Design the fixed body of a rover's corner wheel. It holds the drive motor and the wheel's inboard bearing and hangs from the leg. Four a year.

Datum: the axle and the tyre's mid-plane; distances are inboard.
- Motor: 36 mm across, 89 long plus 4 mm tags, front face at 7. It loses 3.8 W in 25 °C air.
- Gear carrier: screwed on at 7 by three 3.5 mm screws, 21.6 mm from the axle. It has three radial slots for 5 mm pegs, at the same radius, and must run true. Seen from outboard, clockwise from the top, the screws are at 30, 150 and 270° and the slots at 60, 180 and 300°.
- Bearing: 50 x 65 x 7, from 34.4 to 41.4. Its inner ring stands still and slides on.
- Rim: ends at 43, with a 62 mm opening that lets grit in.
- Leg: upright channel, 34.9 mm inside, centred at 76.2. Screws enter both sides, 32.9 mm above the axle at 62.7, and 71 mm above at 89.7.
- Six wires rise to a socket that snaps into a 12.2 mm square hole in a 5 mm wall.

Worst load: 69 N upward at the tyre.

Cup, bearing seat and stem form one printed PETG piece. Four a year pay for no mould, and milling this shape from solid would waste most of the block.

The cup is 50 mm across round a 36.4 mm motor space. Its 6.8 mm wall is printed solid, to hold the carrier's screws and pass the motor's heat. A groove takes the wires past the motor. Three pegs fit the carrier's slots and centre it.

The seat is 49.8 mm, so the inner ring slides on up to a shoulder. Behind it a flange of 33 mm radius overlaps the rim's opening, with a 1.5 mm gap.

The stem is 34.8 mm square, 0.1 mm under the channel. It is bent by 69 N x 76.2 mm = 5.3 N m, which is only about 2 MPa even if the outer 2 mm of its walls carry it all. It is printed closed end down, so the layers run along the stem; stem and flange need support. The 18 mm wire passage has a pointed roof, so it prints without support, and ends in the 5 mm wall for the socket.

CAD program (build123d, mm):

```python
"""Corner housing. z is the axle and points outboard from the tyre's mid-plane, so the brief's inboard distances are negative; y points up the stem."""

from math import cos, radians, sin, sqrt
from build123d import *

GRID = 38.1
PITCH = GRID / 2                    # large holes along a channel; also half a channel's width
WALL = 1.6
INSIDE = PITCH - WALL
DIAGONAL = sqrt(0.5)
WIDE_SQUARE = PITCH * DIAGONAL
B6810 = (50, 65, 7)
LEG_OFFSET = 2 * GRID
STEM, STEM_W = 84.5, 34.8           # axle to the top hole of the leg
HOUSING_D, HOUSING_END, FLANGE_R, FLANGE_Z = 50, -108, 33, (-56.9, -44.5)
DRIVE_D = 36
DRIVE_FACE = -7
PUSH_FIT = 0.2
PLANETS = 3
POST_R = 21.6
PEG = (5, 3)
CARRIER_THREAD = 14
INNER_BEARING_Z = -41.4
PILOT_HOLE = {2.2: 1.9, 2.9: 2.5, 3.5: 3.0}         # for thread-forming screws
TRAY_T = 5
BUSH_HOLE = 10
SOCKET_HOLE = 12.2
HANGING = (Align.CENTER, Align.CENTER, Align.MAX)
CUT = Mode.SUBTRACT


def polar(r, angle):
    return r * cos(radians(angle)), r * sin(radians(angle))


def circle_of(r, count, start=0):
    return [polar(r, start + 360 * k / count) for k in range(count)]


def corners(a, b=None):
    return [(i * a, j * (b or a)) for i, j in ((1, 1), (-1, 1), (-1, -1), (1, -1))]


def turned_sketch(profile):
    """A half section from (r, z) points, to revolve about z."""
    return Plane.XZ * Face(Wire.make_polygon(profile))


def turned_piece(profile):
    with BuildPart() as p:
        revolve(turned_sketch(profile), Axis.Z)
    return p.part


POST_ANGLE, PEG_ANGLE = 60, 30
CARRIER_POSTS = circle_of(POST_R, PLANETS, POST_ANGLE)
LEG_SCREWS = [(STEM - GRID - WIDE_SQUARE, WIDE_SQUARE), (STEM - WIDE_SQUARE, -WIDE_SQUARE)]       # up the stem, along the axle
WIRE_EXIT, STEM_BORE, STEM_TOP = 44, 18, STEM + 7


def peg(d, height):
    return turned_piece([(0, 0), (d / 2, 0), (d / 2, height - 0.5), (d / 2 - 0.5, height), (0, height)])


middle = False

top, locator = STEM + INSIDE if middle else STEM_TOP, peg(*PEG)
with BuildPart() as p:
    r, seat = HOUSING_D / 2, (B6810[0] - PUSH_FIT) / 2
    revolve(turned_sketch([(0, HOUSING_END), (r - 0.6, HOUSING_END), (r, HOUSING_END + 0.6), (r, FLANGE_Z[0]), (r + 2, FLANGE_Z[0]), (r + 2, INNER_BEARING_Z),
                           (seat, INNER_BEARING_Z), (seat, DRIVE_FACE - 0.6), (seat - 0.6, DRIVE_FACE), (0, DRIVE_FACE)]), Axis.Z)
    with BuildSketch(Plane.XY.offset(FLANGE_Z[0])):
        Circle(FLANGE_R)
        Polygon(polar(FLANGE_R, 20), (STEM_W / 2, FLANGE_R), (-STEM_W / 2, FLANGE_R), polar(FLANGE_R, 160), align=None)
        Rectangle(STEM_W, FLANGE_R + 3, align=(Align.CENTER, Align.MIN))
    extrude(amount=FLANGE_Z[1] - FLANGE_Z[0])
    with BuildSketch(Plane.XZ.offset(-top)):
        with Locations((0, -LEG_OFFSET)):
            RectangleRounded(STEM_W, STEM_W, 1)
    extrude(amount=top)
    with Locations((0, 0, FLANGE_Z[0])):
        Box(STEM_W, FLANGE_R + 3, 4, align=(Align.CENTER, Align.MIN, Align.MAX))
    with Locations((0, 0, DRIVE_FACE)):             # room for the motor, and a groove for the wires
        Cylinder(DRIVE_D / 2 + 0.2, DRIVE_FACE - HOUSING_END - 3, align=HANGING, mode=CUT)
        Box(6, 22.4, DRIVE_FACE - HOUSING_END - 3, align=(Align.CENTER, Align.MIN, Align.MAX), mode=CUT)
        with Locations(*CARRIER_POSTS):
            Cylinder(PILOT_HOLE[3.5] / 2, CARRIER_THREAD, align=HANGING, mode=CUT)
        with PolarLocations(POST_R, PLANETS, PEG_ANGLE):
            add(locator)
    with BuildSketch(Plane.XZ), Locations((0, -LEG_OFFSET)):        # way up the stem, pointed so that it prints lying
        Circle(STEM_BORE / 2)
        Rectangle(STEM_BORE / 2, STEM_BORE / 2, rotation=45, align=(Align.MIN, Align.MIN))
    extrude(amount=TRAY_T - top, mode=CUT)
    if middle:
        with Locations((0, WIRE_EXIT, -LEG_OFFSET)):
            Cylinder(BUSH_HOLE / 2, STEM_W, align=HANGING, mode=CUT)
        with Locations(*[Pos(x, top, z - LEG_OFFSET) * Rot(-90, 0, 0) for x, z in corners(WIDE_SQUARE)]):
            Cylinder(PILOT_HOLE[3.5] / 2, 10, align=HANGING, mode=CUT)
    else:
        with BuildSketch(Plane.XZ.offset(-top)), Locations((0, -LEG_OFFSET)):       # for the lead's socket
            RectangleRounded(SOCKET_HOLE, SOCKET_HOLE, 1)
        extrude(amount=TRAY_T + 1, mode=CUT)
        with Locations(*[Pos(s * STEM_W / 2, y, z - LEG_OFFSET) * Rot(0, 90 * s, 0) for y, z in LEG_SCREWS for s in (-1, 1)]):
            Cylinder(PILOT_HOLE[3.5] / 2, 10, align=HANGING, mode=CUT)

result = p.part
```
